Laser cutting heads need to come off for cleaning and return to the same aim. This piece joins a head to its moving carriage. Datum: carriage centre, on its front face; x across, y up.

- The carriage has M3 threads at (±19.5, -17) and (±19.5, 7), and 3.02 mm pin holes, 5.5 mm deep, at (0, 5) and (±13, 34). Its face has recesses for M4 cap heads at (±9, 8).
- The head's flat back has M4 threads, 8.5 mm deep, at (±9, 8). Pins stand 7.5 mm out of it at (0, 5) and at either (-13, 34) or (13, 34), as heads come in two hands. The back begins at y = 1, where it reaches 14.5 mm to the upper pin's side and 16 mm to the other; on the upper pin's side it widens to 21 mm at y = 24. Below it hangs a round sleeve of 28 mm.
- The light's axis is 22 mm ahead of the carriage and 19 mm ahead of the head's back.
- The head must come off from the front, and return plumb within 0.1 degree.
- Load: 1 kg at 10 m/s².
- 600 a year for both hands.

The head's own threads face backward and cannot be reached on the machine. So the head is screwed to this plate on the bench, and the plate is fixed from the front by four M3 screws outside the head.

The light's axis leaves 22 - 19 = 3 mm for the plate. A flat piece of 6061-T6, 46 x 61 mm, is laser cut from 3 mm sheet, and the holes that need accuracy are drilled in a jig, those for the pins then reamed.

The pins pass through the plate into the carriage, so the plate does not set the head's place across or in height, or its sideways lean. It does set the lean fore and aft: the head's back rests on it over a height of 38 mm, where 0.1 degree is 0.07 mm. So the plate must be deburred on both faces, and flat within 0.05 mm. The pins' holes are 3.02 mm. With 0.02 mm of play over the 32 mm between two pins, the head can lean about 0.04 degree sideways.

There are three pin holes although each head uses two. The third makes one plate serve both hands the same way round. With two, it would have to be turned over for the other hand, and the lead-ins of its pin holes would then face away from the head.

The model, in build123d:

```python
"""Head mount."""

import math
from typing import NamedTuple
from build123d import *

LIGHT_Z = 154
CLEAR = {3: 3.4, 4: 4.5, 5: 5.5, 6: 6.6}
CAP_HEAD = {3: (5.5, 2.5), 4: (7, 3), 5: (8.5, 4)}  # ISO 4762: head, key
LEAD_IN = 0.5
PIN_PRESS = 0.02
DOWEL_D = 3
DOWEL_IN = 4.5
DOWEL_PLAY = 0.02
TUBE_H = 45
RAIL_W = 46
PLATE_H, PLATE_T = 46, 8  # underside and thickness of trolleys and carriages
CARRIAGE_HIGH = 39
MOUNT_W, MOUNT_LOW, MOUNT_T = 46, 22, 3
UP = (0, 0, 1)
ON, UNDER = (Align.CENTER, Align.CENTER, Align.MIN), (Align.CENTER, Align.CENTER, Align.MAX)
BOTH = (-1, 1)
PLATE_TOP = PLATE_H + PLATE_T
BEAM_Z = TUBE_H + PLATE_TOP + RAIL_W / 2


def grid(xs, ys, zs):
    return [(x, y, z) for x in xs for y in ys for z in zs]


def pair(span):
    return (-span / 2, span / 2)


def at(point, way=UP, x=None):
    """A place whose z points along way."""
    return Plane(point, x_dir=x, z_dir=way).location


class Holes(NamedTuple):
    """Equal holes: their mouths, the way these look, and the diameter over depth."""

    mouths: list
    way: tuple
    d: float
    depth: float
    pitch: float = 0  # of its thread
    blind: bool = False
    fit: bool = False  # reamed or bored, with a lead-in
    counterbore: tuple = ()  # diameter, depth

    @property
    def core(self):
        return round(self.d - self.pitch, 2)

    @property
    def drilled(self):
        return self.depth + 2 * self.pitch * self.blind

    def places(self, sunk=0):
        """Where the screws' heads bear."""
        return [at(mouth, self.way) * Pos(0, 0, -sunk - (self.counterbore[1] if self.counterbore else 0)) for mouth in self.mouths]


def clearance(mouths, way, screw, depth, sunk=0):
    return Holes(mouths, way, CLEAR[screw], depth, counterbore=(math.floor(CAP_HEAD[screw][0] + 1.5), sunk) if sunk else ())


def dowel_holes(mouths, way, depth=DOWEL_IN + 1, pressed=False, blind=False):
    return Holes(mouths, way, round(DOWEL_D + (-PIN_PRESS if pressed else DOWEL_PLAY), 2), depth, blind=blind, fit=True)


def cut(*patterns):
    """Takes the holes out of the piece that is being built."""
    for holes in patterns:
        mouths = [at(mouth, holes.way) for mouth in holes.mouths]
        with Locations(*[m * Pos(0, 0, -holes.depth) for m in mouths]):
            Cylinder(holes.d / 2, holes.depth + (0 if holes.fit else 0.5), align=ON, mode=Mode.SUBTRACT)
        with Locations(*mouths):
            if holes.drilled > holes.depth:
                Cylinder(holes.core / 2, holes.drilled, align=UNDER, mode=Mode.SUBTRACT)
            if holes.counterbore:
                Cylinder(holes.counterbore[0] / 2, holes.counterbore[1], align=UNDER, mode=Mode.SUBTRACT)
            if holes.fit:
                Cone(holes.d / 2, holes.d / 2 + LEAD_IN, LEAD_IN, align=UNDER, mode=Mode.SUBTRACT)


def block(xs, ys, zs, mode=Mode.ADD):
    """A box between two values on each axis."""
    with Locations((sum(xs) / 2, sum(ys) / 2, sum(zs) / 2)):
        Box(abs(xs[1] - xs[0]), abs(ys[1] - ys[0]), abs(zs[1] - zs[0]), mode=mode)


HEAD_SCREWS = [(x, -24) for x in pair(18)]  # x and z from where the light meets the head's mirror, 32 above the carriage's centre
HEAD_DOWELS = {hand: [(0, -27), (-hand * 13, 2)] for hand in BOTH}  # they pass through the mount into the carriage, and set the head plumb
MOUNT_SCREWS = clearance(grid(pair(39), (-17, 7), [MOUNT_T]), UP, 3, MOUNT_T)  # all four stand clear of the head, which comes off with its mount
MOUNT_DOWELS = dowel_holes([(x, LIGHT_Z - BEAM_Z + z, MOUNT_T) for x, z in sorted({*HEAD_DOWELS[-1], *HEAD_DOWELS[1]})], UP, MOUNT_T)
MOUNT_HEAD_HOLES = clearance([(x, LIGHT_Z - BEAM_Z + z, MOUNT_T) for x, z in HEAD_SCREWS], UP, 4, MOUNT_T)

with BuildPart() as mount:
    block(pair(MOUNT_W), (-MOUNT_LOW, CARRIAGE_HIGH), (0, MOUNT_T))
    cut(MOUNT_SCREWS, MOUNT_HEAD_HOLES, MOUNT_DOWELS)

result = mount.part
```
